A 10 kg battery stands on the deck of a floor cleaning robot, above two openings that would let splashes in. This part lies between pack and deck. Datum: the middle of the pack on the deck's top; x to the rear, y to the right.

- Pack: 110 (x) × 350 (y) × 180 mm high, lifted straight up and out by hand.
- Deck openings to be covered: two, each 80 (x) × 140 (y), centred at y ±84.
- The pack must not slide fore and aft in a stop of 2 m/s², that is with 20 N.
- A hold-down strap, 40 mm wide, crosses the pack's middle. Its feet reach from y ±176 to ±202 and stand on this part; an M6 screw at y ±190 passes through both into the deck.
- Keep it light. 300 a year.

The deck carries the weight, so this part only has to cover, locate and be clamped. Sheet aluminium 5052, 2 mm thick, is light and needs no coating here. It is laser-cut and flanged.

The floor covers both openings. Its two long edges turn up 25 mm and stand 112 mm apart inside, 1 mm clear of the pack on each side. They take the 20 N low down and still let the pack drop in easily. The ends stay open, as the strap's legs hold the pack across.

From the middle of each end a tongue, 40 mm wide, runs out to y ±202 under the strap's foot, with a 6.6 mm hole at 190. The strap's two screws thus hold the tray as well, and it needs none of its own.

The model, in FreeCAD:

```python
"""Battery tray. Shuts the deck under the battery."""

import FreeCAD as App
import Part
from FreeCAD import Vector

SIDES = (-1, 1)  # left, right
CLEAR = {3: 3.4, 4: 4.5, 5: 5.5, 6: 6.6, 8: 9}  # clearance holes, ISO 273 medium
BATTERY_SIZE = (110, 350, 180)
STRAP_W = 40
STRAP_SCREW_Y = 190
STRAP_FOOT = 202
SHEET = 2


def round_bends(shape, z, radius):
    """Rounds the edges that run along y at height z."""
    edges = [e for e in shape.Edges if abs(e.CenterOfMass.y) < 1e-4 and abs(e.CenterOfMass.z - z) < 1e-4]
    return shape.makeFillet(radius, edges)


def drill(shape, d, spots, depth=12):
    """Holes along z, reaching depth to both sides of each spot."""
    holes = [Part.makeCylinder(d / 2, 2 * depth, Vector(x, y, z - depth)) for x, y, z in spots]
    return shape.cut(holes)


half = BATTERY_SIZE[0] / 2 + 1 + SHEET
reach = BATTERY_SIZE[1] / 2 - 3
section = [
    (-half, 25),
    (-half, 0),
    (half, 0),
    (half, 25),
    (half - SHEET, 25),
    (half - SHEET, SHEET),
    (-half + SHEET, SHEET),
    (-half + SHEET, 25),
]
profile = Part.makePolygon([Vector(x, -reach, z) for x, z in section + section[:1]])
tray = Part.Face(profile).extrude(Vector(0, 2 * reach, 0))
tray = round_bends(tray, 0, 2 * SHEET)
tray = round_bends(tray, SHEET, SHEET)

strap = Part.makeBox(STRAP_W, 2 * STRAP_FOOT, SHEET, Vector(-STRAP_W / 2, -STRAP_FOOT, 0))
strap = strap.makeFillet(4, [e for e in strap.Edges if abs(e.CenterOfMass.z - SHEET / 2) < 1e-4])

tray = tray.fuse(strap).removeSplitter()
tray = drill(tray, CLEAR[6], [(0, s * STRAP_SCREW_Y, 0) for s in SIDES])

result = tray
Part.show(result)
```
